Design the hose connection that passes through a bottle closure's 316L plate. The plate is 2.66 mm thick, with a 7.0 mm hole countersunk to 7.4 mm on top; its top face is the datum. Silicone hose of 5 mm bore and 8 mm outside pushes onto both ends, and the upper end must also take hose of 6.4 mm bore, all without clips. A surrounding cap flange rises 2 mm above the datum. There is room for 35 mm above and 22 mm below. A hand may push 100 N sideways at the upper end, and pulling hoses off takes up to 40 N. A straight 3 mm brush must pass. The joint to the plate must be tight, with no crevice on the sample side below. Water, 70% ethanol and 121 °C steam are usual. Yearly quantity: 20,000.

A round part with barbs at both ends is turned from bar in two chuckings. It is 316L like the plate, so the two can be laser welded. The 6.96 mm spigot ends flush with the plate's lower face, where the weld closes the joint. An 8.8 mm lip sits on top, covers the countersink and sets the height.

Three 5.9 mm barbs at each end stretch the 5 mm hose by 18%, and a 4.6 mm tip starts it. Their backs slope at 45 degrees, which a turning tool can follow. Above, a cone stops that hose after 12.3 mm, and the 7.8 mm collar below it grips the 6.4 mm hose.

The 3.8 mm bore passes the brush and is drilled from both ends, since 48.3 mm from one side is nearly 13 diameters. The 5.4 mm neck is the weakest section: 100 x 12.3 / 11.7 mm³ = 105 MPa, about 60% of yield.

CAD program (FreeCAD, mm):

```python
"""Port tube."""

import FreeCAD as App
import Part
from FreeCAD import Vector

DISC_T = 2.66
HOLE_D = 7
TUBE_H = 30.3
BORE_D, MOUTH = 3.8, 0.2  # one bore right through
BARBS, BARB_D, BARB_PITCH, BARB_LAND = 3, 5.9, 2.5, 0.6  # for hose of 5 mm bore
TIP_D, TIP_BREAK, TIP_L = 4.6, 0.3, 2  # the broken edge enters the hose with play
NECK_D, NECK_Z = 5.4, 18
COLLAR_D, COLLAR_Z, COLLAR_H = 7.8, 14, 2.5  # stops that hose, and is the barb for one of 6.4 mm bore
WAIST_D, WAIST_Z = 7.3, 10.5
BASE_D, BASE_H = 8, 9.5
SEAM_D, SEAM_LAND = 8.8, 0.2  # the lip that stands on the disc
SPIGOT_D, INNER_L = HOLE_D - 0.04, 18  # a close fit for the laser, and the end for the dip hose
SEAM_H = SEAM_LAND + (SEAM_D - BASE_D) / 2


def barbs():
    """(diameter, distance from the tip) over the barbs: each is a cone, a land and a back of 45 degrees."""
    points = [(TIP_D, 0), (TIP_D + 2 * TIP_BREAK, TIP_BREAK)]
    for n in range(BARBS):
        edge = TIP_L + n * BARB_PITCH
        points += [(BARB_D, edge - BARB_LAND), (BARB_D, edge), (NECK_D, edge + (BARB_D - NECK_D) / 2)]
    return points


def outer_end():
    """(diameter, height) from the upper tip down to the lip at the foot."""
    return [*[(d, TUBE_H - s) for d, s in barbs()], (NECK_D, NECK_Z),
            (COLLAR_D, COLLAR_Z + COLLAR_H), (COLLAR_D, COLLAR_Z), (WAIST_D, COLLAR_Z - (COLLAR_D - WAIST_D) / 2),
            (WAIST_D, WAIST_Z), (BASE_D, BASE_H), (BASE_D, SEAM_H), (SEAM_D, SEAM_LAND)]


def inner_end():
    """(diameter, height) from the lower tip up to the shoulder that sits on the disc; the spigot ends flush with its underside."""
    return [*[(d, s - INNER_L) for d, s in barbs()], (NECK_D, -DISC_T - (SPIGOT_D - NECK_D) / 2),
            (SPIGOT_D, -DISC_T), (SPIGOT_D, 0), (SEAM_D, 0)]


outline = [(BORE_D, MOUTH - INNER_L), (BORE_D + 2 * MOUTH, -INNER_L),
           *inner_end(), *reversed(outer_end()),
           (BORE_D + 2 * MOUTH, TUBE_H), (BORE_D, TUBE_H - MOUTH)]
points = [Vector(d / 2, 0, z) for d, z in outline]
profile = Part.Face(Part.makePolygon(points + points[:1]))
tube = profile.revolve(Vector(0, 0, 0), Vector(0, 0, 1), 360)

result = tube
Part.show(result)
```
